This shaft takes the drive from a coupling to one wheel of an indoor cart, with up to 32 N m in either direction, when braking, and at up to 75 rpm. From the inboard face of the first bearing, counting outward, two 25 x 52 x 15 mm bearings lie at 0 to 15 and 40 to 55 mm with a loose spacer between them, and the wheel's hub, 25 H7 with an 8 mm keyway, at 65 to 95; the coupling's hub, bore 20 with a 6 mm keyway, lies from 6 to 31 mm inboard. The tyre's middle is at 90 mm and pushes up with as much as 940 N, the wheel must come off outward while the shaft stays in its bearings, and 120 a year are wanted.

Bearings and wheel both ask for 25 mm, so strength is only checked. At the outer bearing's middle, 940 N x 42.5 mm = 40 N m gives 26 MPa in bending. In the 20 mm stub, counted as 16.5 because of its keyway, 32 N m gives 36 MPa in shear. C45 also bears the keys' pressure. The shaft is turned from bar and both keyways are milled.

A 31 mm collar between bearing and wheel is the stop for both. The bearings go on from the coupling's end, over the thinner stub: one against the collar, the spacer, the other, then a circlip in a 1.3 mm groove. Their seat is 25.01 mm, a press fit.

The wheel's seat is 24.98, so the hub slides off by hand. It ends 1 mm inside the hub, so a washer under an M10 end screw clamps the hub to the collar and not the shaft. The whole is 124 mm long.

The model, in build123d:

```python
"""Drive axle. z runs outward along it; the inboard face of the first bearing lies at z = 190."""

from build123d import *

WHEEL_W = 50
WHEEL_X = 280
HUB_L = 30
HUB_X = WHEEL_X - (WHEEL_W - HUB_L) / 2
CHEEK_X = 186
HOUSING_LIP = 4
AXLE_D = 25
BEARING_W = 15
SPACER_L = 25
AXLE_START, AXLE_STUB_D, AXLE_STUB_L, COLLAR_D = 160, 20, 25, 31
BEARING_X = (CHEEK_X + HOUSING_LIP, CHEEK_X + HOUSING_LIP + BEARING_W + SPACER_L)
SHAFT_GROOVE = (23.9, 1.3)
KEY_W = 8
KEY_L = 22
KEY_DEPTH = 4
STUB_KEY_W, STUB_KEY_L, STUB_KEY_DEPTH, STUB_KEY_X = 6, 20, 3.5, 172  # DIN 6885 A in the coupling
FIT = 0.02  # step of the press and slip fits
PITCH = {3: 0.5, 4: 0.7, 5: 0.8, 6: 1, 8: 1.25, 10: 1.5}
LEAD = 0.5
DOWN = (0, 0, -1)
RIGHT = (1, 0, 0)
FRONT = (0, -1, 0)
ON_BASE = (Align.CENTER, Align.CENTER, Align.MIN)


def facing(points, way):
    """A place at each point with its z axis along way; on an upright face its y axis points up."""
    return [Location(Plane(p, x_dir=RIGHT if abs(way[2]) > 0.5 else (-way[1], way[0], 0), z_dir=way)) for p in points]


def boss(points, way, d, length, mode=Mode.ADD):
    with Locations(*facing(points, way)):
        Cylinder(d / 2, length, align=ON_BASE, mode=mode)


def drill(points, way, d, depth):
    boss(points, way, d, depth, Mode.SUBTRACT)


def tap(points, way, d, depth):
    """A blind thread, with its core hole three pitches deeper."""
    drill(points, way, d, depth)
    drill(points, way, d - PITCH[d], depth + 3 * PITCH[d])


def slot(points, way, size, depth, turn=0):
    for place in facing(points, way):
        extrude(place * Rot(0, 0, turn) * slot_outline(*size), amount=depth, mode=Mode.SUBTRACT)


def slot_outline(length, width):
    with BuildSketch() as outline:
        SlotOverall(length, width)
    return outline.face()


def polygon(points):
    with BuildSketch() as outline:
        with BuildLine():
            Polyline(*points, close=True)
        make_face()
    return outline.sketch


def turned(profile):
    """A round piece about z from its half section of (radius, z)."""
    with BuildPart() as piece:
        with BuildSketch(Plane.XZ):
            add(polygon(profile))
        revolve(axis=Axis.Z)
    return piece.part


def ring(outer, inner, length):
    with BuildPart() as piece:
        Cylinder(outer / 2, length, align=ON_BASE)
        Hole(inner / 2)
    return piece.part


stub, seat, hub = AXLE_STUB_D / 2 - FIT / 2, AXLE_D / 2 + FIT / 4, AXLE_D / 2 - FIT / 2
step, collar, wheel, end = AXLE_START + AXLE_STUB_L, BEARING_X[1] + BEARING_W, HUB_X - HUB_L / 2, HUB_X + HUB_L / 2 - 1
with BuildPart() as axle:
    add(turned([(0, AXLE_START), (stub - LEAD, AXLE_START), (stub, AXLE_START + LEAD), (stub, step), (seat - LEAD, step), (seat, step + LEAD), (seat, collar),
                (COLLAR_D / 2, collar), (COLLAR_D / 2, wheel), (hub, wheel), (hub, end - LEAD), (hub - LEAD, end), (0, end)]))
    with Locations((0, 0, BEARING_X[0] - SHAFT_GROOVE[1])):
        add(ring(COLLAR_D, *SHAFT_GROOVE), mode=Mode.SUBTRACT)
    slot([(0, AXLE_D / 2, HUB_X)], FRONT, (KEY_L, KEY_W), KEY_DEPTH, 90)
    slot([(0, AXLE_STUB_D / 2, STUB_KEY_X)], FRONT, (STUB_KEY_L, STUB_KEY_W), STUB_KEY_DEPTH, 90)
    tap([(0, 0, end)], DOWN, 10, 20)

result = axle.part
```
